This housing keeps a small motor dry at the bottom of a water bowl, 50 mm deep. From the motor's front face, on the shaft's axis: the can is 20.1 mm across, 15.1 over its flats and 25 long; its front boss is 6.1 × 1.6, its shaft 2. A lip seal, 6 × 2, sits just ahead of the boss. An impeller starts 5.2 ahead. A bonded ABS cap, its skirt 20.7 across and 3.8 deep, closes the rear at 30.6 behind. A removable cover, 20 ±0.09 inside, seats 1.2 ahead and reaches over the next 2.8; three beads in it, 5.5 long and 0.25 high, lie 120° apart, 2.5 ahead. The motor twists with 2.2 mN m at most. The housing mustn't roll on a flat floor. 20,000 a year.

At 20,000 a year a mould pays, and ABS bonds well to the ABS cap.

The barrel's wall is about 1.1 mm. The bore tapers by 0.6° to 20.3 mm at the front, so the core draws and the motor slides in easily. Four ribs, 0.1 mm off the motor's flats, stop it turning.

A 1.2 mm bulkhead separates motor and water. Its boss holds a well for the motor's front boss and a 5.7 mm seat that squeezes the seal by 0.3 mm. The seal goes in from the motor's side, and the motor then shuts it in.

The cover fits a spigot 20 mm across and 2.8 high with three notches. Between them the spigot is 0.25 mm flatter, so the cover's skirt can bend there and needn't stretch. The notches are undercut along the axis, so side jaws form them.

A foot 19 mm wide, its face 12 mm from the axis, stops rolling; the collar's radius is 11.8.

The part in build123d (millimetres):

```python
"""Pump body. z runs along the shaft toward the water, with the motor's front face at z = 31.4; the foot is at -y."""

import math
from build123d import *

MOTOR_D, MOTOR_FLATS, MOTOR_L = 20.1, 15.1, 25
MOTOR_BOSS_D, MOTOR_BOSS_H = 6.1, 1.6
WALL = 1.2
DRAFT = 0.8
SLOPE = math.tan(math.radians(DRAFT))
LEAD_IN, ROOT_R = 0.3, 0.4
RIM_Z, COLLAR_Z, COLLAR_R = 0.8, 5.2, 11.8
BARREL_R = 11.2  # at the cover's joint
MOTOR_BACK_Z = 6.4  # leaves room behind the motor for its shaft's end and its cable
MOTOR_Z = MOTOR_BACK_Z + MOTOR_L
JOINT_Z = MOTOR_Z + WALL
MOTOR_PLAY = 0.2  # round the can; its boss centres the motor
BORE_R = (MOTOR_D + MOTOR_PLAY) / 2
BORE_SLOPE = math.tan(math.radians(0.6))
BORE_MOUTH = BORE_R + (MOTOR_Z - RIM_Z) * BORE_SLOPE
RIB_X, RIB_T, RIB_L = 3.5, 1.3, 14  # ribs on the motor's flats
CAP_GLUE = 0.1
SEAL_D = 6
SEAL_L = 2
SEAL_SEAT_D = SEAL_D - 0.3
SEAL_Z = MOTOR_Z + MOTOR_BOSS_H + 0.1
SEAL_BOSS_R, SEAL_BOSS_Z = 4.2, SEAL_Z + SEAL_L + 0.9
SHAFT_HOLE = 3.2
SPIGOT_R, SPIGOT_H = 10, 2.8
BEADS, BEAD_ANGLE = 3, 60
BEAD, BEAD_L, BEAD_LAND, BEAD_Z = 0.25, 5.5, 0.2, JOINT_Z + 1.3  # low enough in the cover for its beads to strip off the cover's core
BEAD_PLAY = 0.05
BEAD_IN, BEAD_OUT = 22, 30  # its slopes against the axis
LOBE_R, LOBE_RELIEF = 12, 0.25  # between the notches the spigot is flatter, so that the skirt bends and needn't stretch
FOOT_W, FOOT_T, FOOT_L, FOOT_Y, FOOT_R = 19, 2, 24.5, 12, 0.8
FOOT_WEB_W = 15
COVER_R = 0.8
UPWARD = (Align.CENTER, Align.MIN)


def corners(sketch, *points):
    """The corners of a section that lie at these points."""
    return [sketch.vertices().sort_by_distance((*point, 0))[0] for point in points]


def beads(play=0.0):
    """The cover's straight beads, or with play their notches in the spigot."""
    crest, back = SPIGOT_R - BEAD - play, SPIGOT_R + WALL / 3
    root = SPIGOT_R + 2 * BEAD_PLAY - play
    low = BEAD_Z - (root - crest) / math.tan(math.radians(BEAD_IN))
    high = BEAD_Z + BEAD_LAND + (root - crest) / math.tan(math.radians(BEAD_OUT))
    with BuildPart() as bead:
        with BuildSketch(Plane.XZ):
            Polygon((back, low), (back, high), (root, high), (crest, BEAD_Z + BEAD_LAND), (crest, BEAD_Z), (root, low), align=None)
        extrude(amount=BEAD_L / 2, both=True)
    with BuildPart() as pattern:
        with PolarLocations(0, BEADS, start_angle=BEAD_ANGLE):
            add(bead.part)
    return pattern.part


barrel_root = BARREL_R + (JOINT_Z - COLLAR_Z) * SLOPE
collar_rim = COLLAR_R - (COLLAR_Z - RIM_Z) * SLOPE
spigot_top = JOINT_Z + SPIGOT_H
well = MOTOR_BOSS_D / 2 + 0.05
seal_floor = SEAL_Z + SEAL_L
rib_face = (MOTOR_FLATS + MOTOR_PLAY) / 2
rib_deep = BORE_R + 0.2 - rib_face
lobe_centres = PolarLocations(LOBE_R + LOBE_RELIEF - SPIGOT_R, BEADS, start_angle=BEAD_ANGLE).locations
with BuildPart() as body:
    with BuildSketch(Plane.XZ) as outside:  # collar, barrel, the cover's spigot and the seal's boss
        Polygon((0, RIM_Z), (collar_rim - LEAD_IN, RIM_Z), (collar_rim, RIM_Z + LEAD_IN), (COLLAR_R, COLLAR_Z), (barrel_root, COLLAR_Z), (BARREL_R, JOINT_Z),
                (SPIGOT_R, JOINT_Z), (SPIGOT_R, spigot_top - LEAD_IN), (SPIGOT_R - LEAD_IN, spigot_top),
                (SPIGOT_R - WALL, spigot_top), (SPIGOT_R - WALL - 0.1, JOINT_Z), (SEAL_BOSS_R, JOINT_Z),
                (SEAL_BOSS_R - 0.1, SEAL_BOSS_Z), (0, SEAL_BOSS_Z), align=None)
        fillet(corners(outside, (SPIGOT_R - WALL - 0.1, JOINT_Z), (SEAL_BOSS_R, JOINT_Z)), ROOT_R)
        fillet(corners(outside, (SEAL_BOSS_R - 0.1, SEAL_BOSS_Z)), COVER_R)
    revolve(axis=Axis.Z)
    for centre in lobe_centres:  # flattens the spigot between its notches
        with BuildSketch(Plane.XY.offset(JOINT_Z)):
            Circle(BARREL_R)
            with Locations(centre):
                Circle(LOBE_R, mode=Mode.SUBTRACT)
        extrude(amount=SPIGOT_H, mode=Mode.SUBTRACT)
    add(beads(BEAD_PLAY), mode=Mode.SUBTRACT)
    with BuildSketch(Plane.XY.offset(COLLAR_Z)):  # the foot
        with Locations((0, -FOOT_Y)):
            RectangleRounded(FOOT_W, FOOT_T, FOOT_R, align=UPWARD)
    extrude(amount=FOOT_L, taper=DRAFT)
    with BuildSketch(Plane.XY.offset(COLLAR_Z)):  # fills the wedges between foot and barrel
        with Locations((0, FOOT_T / 2 - FOOT_Y)):
            Rectangle(FOOT_WEB_W, 2 * FOOT_T, align=UPWARD)
    extrude(amount=FOOT_L, taper=DRAFT)
    fillet([e for e in body.edges() if abs(e.length - FOOT_L) < 0.2 and abs(abs(e.center().X) - FOOT_WEB_W / 2) < 0.5], ROOT_R)
    with BuildSketch(Plane.XZ) as inside:  # the motor's room, the well of its boss and the seal's seat
        Polygon((0, RIM_Z), (BORE_MOUTH + CAP_GLUE, RIM_Z), (BORE_MOUTH, RIM_Z + LEAD_IN), (BORE_R, MOTOR_Z),
                (well + LEAD_IN, MOTOR_Z), (well, MOTOR_Z + LEAD_IN), (well, SEAL_Z), (SEAL_SEAT_D / 2, SEAL_Z + 2 * LEAD_IN),
                (SEAL_SEAT_D / 2, seal_floor), (SHAFT_HOLE / 2, seal_floor), (SHAFT_HOLE / 2, SEAL_BOSS_Z), (0, SEAL_BOSS_Z), align=None)
        fillet(corners(inside, (BORE_R, MOTOR_Z)), ROOT_R)
    revolve(axis=Axis.Z, mode=Mode.SUBTRACT)
    with BuildSketch(Plane.XY.offset(MOTOR_Z)):  # four ribs stop the motor turning
        with GridLocations(2 * RIB_X, 2 * rib_face + rib_deep, 2, 2):
            Rectangle(RIB_T, rib_deep)
    extrude(amount=-RIB_L, taper=DRAFT)
    tips = body.edges().filter_by(Axis.X).filter_by_position(Axis.Z, MOTOR_Z - RIB_L - 0.01, MOTOR_Z - RIB_L + 0.01)
    chamfer(tips, 3 * LEAD_IN)

result = body.part
```
